A thumb must work a tiny slide switch inside a radio module worn on the back of a hand. Take the board's top under the switch's front face as datum. The switch's knob sticks out 1.5 mm, is 1.3 mm wide and 0.8 mm high, centred 0.7 mm up, and travels 1.5 mm sideways. The case's wall lies from 1.25 to 3.05 mm in front of the switch, and has a slot 6.4 mm wide that is open at the bottom and ends 2.5 mm above the board. The lid with that wall is lowered on last, and the part must then be unable to fall out. 20,000 are needed a year.

Since the wall comes down last, it can do the fastening. The cap has a thumb pad outside the wall and a tab inside it, joined by a neck through the slot. Once the lid is on, the cap can't leave in either direction, and no glue or clip is needed.

The neck is 4.6 mm wide, so the 6.4 mm slot leaves the 1.5 mm of travel and 0.3 mm of play. It is 2.2 mm high, and the tab rises 1.2 mm above it to catch behind the wall. A fork under the neck, 1.4 mm wide, drops over the 1.3 mm knob, so little travel is lost.

The pad is 9 x 4 mm with four upright ribs for grip, and stands about 2 mm out from the case. ABS is moulded with the parting above the fork.

The model, in FreeCAD:

```python
"""Module slider. About the knob's root, on the board. Its fork drops over the knob, and the lid's wall comes down between its ribbed thumb pad and its tab."""

import FreeCAD as App
import Part
from FreeCAD import Vector

CASE = (42, 34, 13)
SLIDE_AT = (-17.95, -3.5)
SLIDE_BODY = (2.6, 6.7, 1.4)
KNOB = (1.5, 1.3, 0.8)
SLIDER_PAD, SLIDER_NECK, SLIDER_TAB, SLIDER_PLAY, SLIDER_RIBS = (1.4, 9, 4), (4.6, 2.2), (0.9, 1.2), 0.15, (0.5, 2, 4)  # its cap: thumb pad, neck, the tab behind the wall; ribs' radius, pitch and number

wall, (wide, high), (rib_r, pitch, ribs) = -CASE[0] / 2 - SLIDE_AT[0] - SLIDER_PLAY, SLIDER_NECK, SLIDER_RIBS
middle = SLIDER_PLAY + high / 2
bottom = middle - SLIDER_PAD[2] / 2

pad = Part.makeBox(*SLIDER_PAD, Vector(wall - SLIDER_PAD[0], -SLIDER_PAD[1] / 2, bottom))
corners = [e for e in pad.Edges if e.BoundBox.ZLength > SLIDER_PAD[2] / 2]
pad = pad.makeFillet(0.5, corners)
grips = [
    Part.makeCylinder(rib_r, SLIDER_PAD[2], Vector(wall - SLIDER_PAD[0], (i - (ribs - 1) / 2) * pitch, bottom))
    for i in range(ribs)
]
neck = Part.makeBox(-wall, wide, high, Vector(-0.1 + wall, -wide / 2, SLIDER_PLAY))
tab = Part.makeBox(SLIDER_TAB[0], wide, high + SLIDER_TAB[1], Vector(-0.1 - SLIDER_TAB[0], -wide / 2, SLIDER_PLAY))
slider = pad.multiFuse(grips + [neck, tab]).removeSplitter()

fork = (2 * (KNOB[0] + SLIDER_PLAY), KNOB[1] + 0.1, (SLIDE_BODY[2] + KNOB[2]) / 2)
slider = slider.cut(Part.makeBox(*fork, Vector(-fork[0] / 2, -fork[1] / 2, 0)))

result = slider.removeSplitter()
Part.show(result)
```
